A suction tool for sheet blanks has a 25 mm boom that ends 17 mm short of the axis of a 25 mm cross tube, both at the same height. One part must join them at right angles, let a fitter set either tube without loosening the other, and hold against about 7 N m round the cross tube when a 3 kg blank is swung. An air manifold, 44 × 20 mm, hangs level beneath the boom on two M4 screws, 10 mm apart across it and 29 mm behind the cross tube's axis. The tool is carried by a robot, so mass counts. 400 tools are built a year.

Two separate grips in one block answer the need to set each tube alone. The block is milled from 6061-T6, 34 mm wide; at this volume it needs no die. Both bores are 25.1 mm, so the tubes slide in before clamping.

The cross tube passes right through a ring that is slit at the front and closed by an M5 screw. At 5 kN, friction holds at least 0.15 × 2 × 5,000 N × 12.5 mm = 19 N m.

The boom enters a blind socket and is guided over 55 mm. A slit opens the top of the socket's mouth, and a cut across it, 46 mm from the cross tube's axis, frees that mouth. A second M5 screw can then close it without straining the ring.

The underside is flat, 25 mm below the axis. That leaves 12 mm of metal under the boom, enough for the manifold's 7 mm deep threads.

The part in build123d (millimetres):

```python
"""Tee clamp."""

from math import asin, atan2, cos, degrees, dist, pi, radians, sin, tan
from typing import NamedTuple
from build123d import *

class Holes(NamedTuple):
    """Like holes in one face. way: where the face looks; level: its place on that axis; spots: the other two coordinates."""
    way: str
    level: float
    spots: list
    d: float
    depth: float
    kind: str = "drill"  # drill, tap, ream, bore (H7) or pocket
    through: bool = False
    sink: tuple = (0, 0)  # counterbore: diameter, depth
    lead: float = 0  # chamfer at the mouth
    pitch: float = 0  # if the thread isn't coarse
    turn: float = 0  # of the face, about z
    point: float = 140  # of the drill


class Flat(NamedTuple):
    """A milled face: the stock over it is taken off inside the outline."""
    way: str
    level: float
    outline: list
    stock: float


class Clamp(NamedTuple):
    """A slit tube clamp: a bore along y at the origin, and a second one along x."""
    outline: list
    wide: float
    bore: Holes
    socket: Holes
    lug_screw: Holes
    ear_screw: Holes
    relief: float  # x of the cut across a blind socket, which frees its mouth to close


def polar(r, angle, centre=(0, 0)):
    return centre[0] + r * cos(radians(angle)), centre[1] + r * sin(radians(angle))


def rounded(*points):
    """The outline of an anticlockwise polygon whose corners (u, v, radius) are rounded."""
    circles = []
    for before, (u, v, r), after in zip(points[-1:] + points[:-1], points, points[1:] + points[:1]):
        into, out = atan2(v - before[1], u - before[0]), atan2(after[1] - v, after[0] - u)
        turn = (out - into + pi) % (2 * pi) - pi
        r = r if turn > 0 else -r
        circles.append((*polar(r / cos(turn / 2), degrees(into + turn / 2) + 90, (u, v)), r))
    return circles


CENTRE = [(0, 0)]
PITCH = {3: 0.5, 4: 0.7, 5: 0.8, 6: 1, 8: 1.25, 10: 1.5, 12: 1.75, 16: 2}
CLEAR = {3: 3.4, 4: 4.5, 5: 5.5, 6: 6.6, 8: 9, 10: 11, 12: 13.5}
BOOM_D = 25
SLIT, SAW, TUBE_PLAY, LUG = 2, 100, 0.1, 9
MANIFOLD_X = -46
TEE_UNDER = -25
MANIFOLD_TAPS = Holes("-Z", TEE_UNDER, [(MANIFOLD_X + 17, s * 5) for s in (-1, 1)], 4, 7, "tap")


def tube_clamp(body, wide, d, socket_d, socket_z, socket, ear, relief=0):
    """body: the outline's corners on from the ring; socket: from and to; ear: its screw."""
    r, tip = d / 2 + 5, d / 2 + 17
    lug = rounded((r - 9, -LUG, 1), (tip, -LUG, 2), (tip, LUG, 2), (r - 9, LUG, 1))[1:3]
    hollow = ((r + 6.5) ** 2 - (LUG + 6) ** 2) ** 0.5
    outline = [(hollow, -LUG - 6, -6), *lug, (hollow, LUG + 6, -6), (0, 0, r), *body]
    return Clamp(outline, wide, Holes("-Y", -wide / 2, CENTRE, d + TUBE_PLAY, wide, "bore", True, lead=0.5),
                 Holes("-X", socket[0], [(0, socket_z)], socket_d + TUBE_PLAY, socket[1] - socket[0], "bore", socket[1] > 0, lead=0.5),
                 Holes("+Z", LUG, [(tip - 7, 0)], 5, 2 * LUG, "tap", True, (CLEAR[5], LUG)),
                 Holes("-Y", -wide / 2, [ear], 5, wide, "tap", True, (CLEAR[5], wide / 2)), relief)


TEE = tube_clamp([(-45, 23.5, -6), (-56, 24, 4), (-68, 24, 4), (-68, TEE_UNDER + 4, 4), (-2, TEE_UNDER + 14, 14)], 34, BOOM_D, BOOM_D, 0, (-72, -16), (-62, 20), -46)
WAYS = {"+X": (1, 0, 0), "-X": (-1, 0, 0), "+Y": (0, 1, 0), "-Y": (0, -1, 0), "+Z": (0, 0, 1), "-Z": (0, 0, -1)}
UP, DOWN = (Align.CENTER, Align.CENTER, Align.MIN), (Align.CENTER, Align.CENTER, Align.MAX)


def spot(way, level, u=0, v=0):
    return Vector({"X": (level, u, v), "Y": (u, level, v), "Z": (u, v, level)}[way[-1]])


def facing(way, level, u=0, v=0):
    """A place on a face, with z out of it."""
    return Plane(spot(way, level, u, v), x_dir=(0, 1, 0) if way[1] == "X" else (1, 0, 0), z_dir=WAYS[way]).location


def outward(way):
    return 1 if way[0] == "+" else -1


def belt(outline, grow=0):
    """The arcs of an outline as (start, middle, end, centre, radius); straight lines join them."""
    circles = [(u, v, r + grow) for u, v, r in outline]
    normals = [degrees(atan2(b[1] - a[1], b[0] - a[0]) + asin((a[2] - b[2]) / dist(a[:2], b[:2]))) - 90 for a, b in zip(circles, circles[1:] + circles[:1])]
    arcs = []
    for (u, v, r), first, last in zip(circles, normals[-1:] + normals[:-1], normals):
        sweep = (last - first) % 360 if r > 0 else -((first - last) % 360)
        arcs.append((*(polar(r, first + f * sweep, (u, v)) for f in (0, 0.5, 1)), (u, v), r))
    return arcs


def rim(outline, axis, level, grow=0):
    if len(outline) == 1:
        u, v, r = outline[0]
        return Wire.make_circle(r + grow, Plane(facing("+" + axis[-1], level, u, v)))
    arcs = [[spot(axis, level, *p) for p in arc[:3]] for arc in belt(outline, grow)]
    return Wire([edge for arc, after in zip(arcs, arcs[1:] + arcs[:1]) for edge in (Edge.make_three_point_arc(*arc), Edge.make_line(arc[2], after[0]))])


def prism(outline, axis, start, end, grow=0):
    return Solid.extrude(Face(rim(outline, axis, start, grow)), spot(axis, end - start))


def pilot(holes):
    """Diameter and depth of what is drilled before a tap or a reamer."""
    if holes.kind == "ream":
        return holes.d - (0.2 if holes.d < 13 else 0.5), holes.depth + 1
    pitch = holes.pitch or PITCH[holes.d]
    return round(holes.d - pitch + 0.01, 1), holes.depth + 2 * pitch


def hole_profile(holes):
    """(radius, depth) down one hole, from its mouth to its axis."""
    r, (sink_d, sink_depth) = holes.d / 2, holes.sink
    points = [(sink_d / 2, 0), (sink_d / 2, sink_depth), (r, sink_depth)] if sink_d else [(r + holes.lead, 0), (r, holes.lead)] if holes.lead else [(r, 0)]
    points.append((r, holes.depth))
    if holes.through or holes.kind in ("bore", "pocket"):
        return points + [(0, holes.depth)]
    if holes.kind != "drill":
        d, depth = pilot(holes)
        points += [(d / 2, holes.depth), (d / 2, depth)]
    return points + [(0, points[-1][1] + points[-1][0] / tan(radians(holes.point / 2)))]


def machined(*features):
    """What the cutters take out for these holes and faces."""
    cuts = []
    for f in features:
        if isinstance(f, Flat):
            cuts.append(prism(f.outline, f.way, f.level, f.level + outward(f.way) * (f.stock + 0.5)))
        else:
            cutter = Solid.revolve(Face(Wire.make_polygon([(0, 0, 0), *((r, 0, -z) for r, z in hole_profile(f))])), 360, Axis.Z)
            cuts += [Rot(0, 0, f.turn) * facing(f.way, f.level, *p) * cutter for p in f.spots]
    return cuts


def saw_plunge(kind):
    """The saw's middle when it has opened the top of a blind socket up to the relief."""
    return kind.relief - 18, (kind.socket.d + SAW) / 2 - 4


def slit_clamp(kind, *more):
    with BuildPart() as clamp:
        add(prism(kind.outline, "Y", -kind.wide / 2, kind.wide / 2))
        add(machined(kind.bore, kind.socket, kind.lug_screw, kind.ear_screw, *more), mode=Mode.SUBTRACT)
        Box(40, kind.wide, SLIT, align=(Align.MIN, Align.CENTER, Align.CENTER), mode=Mode.SUBTRACT)
        if kind.socket.through:
            with Locations((0, *kind.socket.spots[0])):
                Box(SAW, SLIT, SAW, align=DOWN, mode=Mode.SUBTRACT)
        else:
            with Locations(facing("+Y", 0, *saw_plunge(kind))):
                Cylinder(SAW / 2, SLIT, mode=Mode.SUBTRACT)
            with Locations((kind.relief, 0, -kind.socket.d / 4)):
                Box(SLIT, kind.wide, SAW, align=UP, mode=Mode.SUBTRACT)
    return clamp.part


result = slit_clamp(TEE, MANIFOLD_TAPS)
```
